A drum in a pool robot's pump turns half a turn each time the motor rests. This part holds it between rests. Datum: the pool floor on the drum's vertical axis, x outward through the part, in mm.

The drum's stops stand from z 64.5 to 70.5 and sweep the room outside radius 50. When holding, the part must meet them at radius 57.5; they push sideways with up to 0.9 N, and their faces lean 30 degrees, so that they press it outward too. In the 2 s that the motor rests it must fall clear inside radius 50, by itself. Meanwhile the coasting water swirls backwards and can turn the drum back off the part, against some 10 N mm of friction. As the drum turns on, a ramp on it pushes the part back out before the next stop arrives. The drum can bounce off it for 0.1 s at a start, and it must not drop in that time.

Two bearing slots, 4.8 wide at the bottom and 4.2 at the top, lie at x 57, from z 91 to 95.4 and from y ±12.9 to ±21.3. A fixed bar at x 67 to 72 has its underside at z 91, and a post at x 44 to 47 reaches down to z 76.8. Outward there is room to x 118. It is always under water. 100,000 a year.

Gravity is the simplest thing that works in every rest, so the part is a lever: a finger hangs under the axle and a weight lies out to one side. A spring would be one more piece to corrode.

The finger is 4 mm thick and ends 27.9 mm below the axle. A turn of 24 degrees carries it 27.9 x sin 24° = 11 mm inward, to radius 46, where the post stops it. The finger then leans, and at the stops' tops, z 70.5, its outer side is at radius 49.6: inside radius 50 by only 0.4 mm. The outer arm meets the bar in the holding position.

The weight is a flat vane, 32 x 40 x 2.5 mm, thinning to 2.1 mm at its ends, about 40 mm out. In acetal it weighs 1.2 g under water and gives 0.5 mN m. Its breadth matters as much: the water resists it, so the lever should not fall clear during a 0.1 s bounce; that is to be tested.

The stops' lean also bars the finger's way in: it can pass only when the drum has turned back about 3.5 mm at the finger. The weight presses the finger inward with 0.5 N mm / 27.9 mm = 0.018 N, which turns the drum back with 0.018 / tan 30° x 57.5 = 1.8 N mm at most, too little against 10 N mm of friction. So the fall depends on the backward swirl of the coasting water; whether that frees the finger in every rest is to be tested too.

Acetal slides well in wet plastic slots. Axle, finger and vane are one injection moulding, drawn along the axle.

The model, in build123d:

```python
"""Pawl. Drawn as it holds: its arm lies under the fixed bar. The origin is on its axle, which lies at PAWL_AT from the brief's datum. The vane's weight drops it, and the water on the vane is meant to keep it up while the drum rebounds from the finger."""

import math
from build123d import *

MID = 2.5
DRAFT = 1
SLOPE, PIN_SLOPE = math.tan(math.radians(DRAFT)), math.tan(math.radians(0.6))
PAWL_AT = (57, 0, 93.2)
PAWL_T = 3.5
PAWL_AXLE_D = 4
PAWL_AXLE_Y = 20.7
PAWL = ((-5, 3.5, 3), (-2.4, -21, 0.5), (4, -21, 0.5), (4, -8.5, 3), (42, -8.5, 2), (42, -2.25, 2), (4, -2.25, 1), (4, 3.5, 3))  # x and z from its axle, while it holds
PAWL_VANE = (32, 40)
PAWL_VANE_AT = (40, -5.4)
FINGER_R = 57.5
FINGER_D = 4
FINGER_Z = 65.3


def rectangle(width, length, radius=0, x=0, y=0):
    return [(x + u * width / 2, y + v * length / 2, radius) for u, v in ((-1, -1), (1, -1), (1, 1), (-1, 1))]


def outline(corners, grow=0.0):
    """The wire round corners (x, y and perhaps a radius), which run anticlockwise, moved outward by grow."""
    points, ends, edges = [Vector(*c[:2]) for c in corners], [], []
    for k, p in enumerate(points):
        a, b = (p - points[k - 1]).normalized(), (points[(k + 1) % len(points)] - p).normalized()
        p = p + Vector(a.Y + b.Y, -a.X - b.X) * (grow / (1 + a.dot(b)))
        if len(corners[k]) < 3 or not corners[k][2]:
            ends.append((p, p))
            continue
        radius, half = max(corners[k][2] + math.copysign(1, a.cross(b).Z) * grow, 0.5), math.acos(a.dot(b)) / 2
        ends.append((p - a * (radius * math.tan(half)), p + b * (radius * math.tan(half))))
        edges.append(Edge.make_three_point_arc(ends[-1][0], p + (b - a).normalized() * (radius / math.cos(half) - radius), ends[-1][1]))
    return Wire([Edge.make_line(ends[k - 1][1], ends[k][0]) for k in range(len(ends))] + edges)


def prism(corners, root, tip, grow=0.0, slope=SLOPE, plane=Plane.XY):
    """A drafted block over an outline, from root to tip along the plane's normal; it narrows toward the tip."""
    return Solid.make_loft([plane.offset(root) * outline(corners, grow), plane.offset(tip) * outline(corners, grow - slope * abs(tip - root))], ruled=True)


def along_y(corners, root, tip, grow=0.0, slope=SLOPE):
    return prism(corners, -root, -tip, grow, slope, Plane.XZ)


def rod(start, end, d, slope=0.0):
    """A cylinder, or with a slope a cone that is d across at its end and thicker at its start."""
    way = Vector(end) - Vector(start)
    plane = Plane(start, z_dir=way)
    return Solid.make_cone(d / 2 + slope * way.length, d / 2, way.length, plane) if slope else Solid.make_cylinder(d / 2, way.length, plane)


(length, width), finger = PAWL_VANE, FINGER_R - PAWL_AT[0]
with BuildPart() as pawl:
    with BuildSketch(Plane.XZ):
        add(Face(outline(PAWL)))
    extrude(amount=PAWL_T / 2, both=True)
    add([rod((0, 0, 0), (0, way * PAWL_AXLE_Y, 0), PAWL_AXLE_D, PIN_SLOPE) for way in (1, -1)])
    add(rod((finger, 0, PAWL[1][1] + 4), (finger, 0, FINGER_Z - PAWL_AT[2]), FINGER_D))
    add([along_y(rectangle(length, MID, 0.8, *PAWL_VANE_AT), 0, way * width / 2, slope=PIN_SLOPE) for way in (1, -1)])

result = pawl.part
```
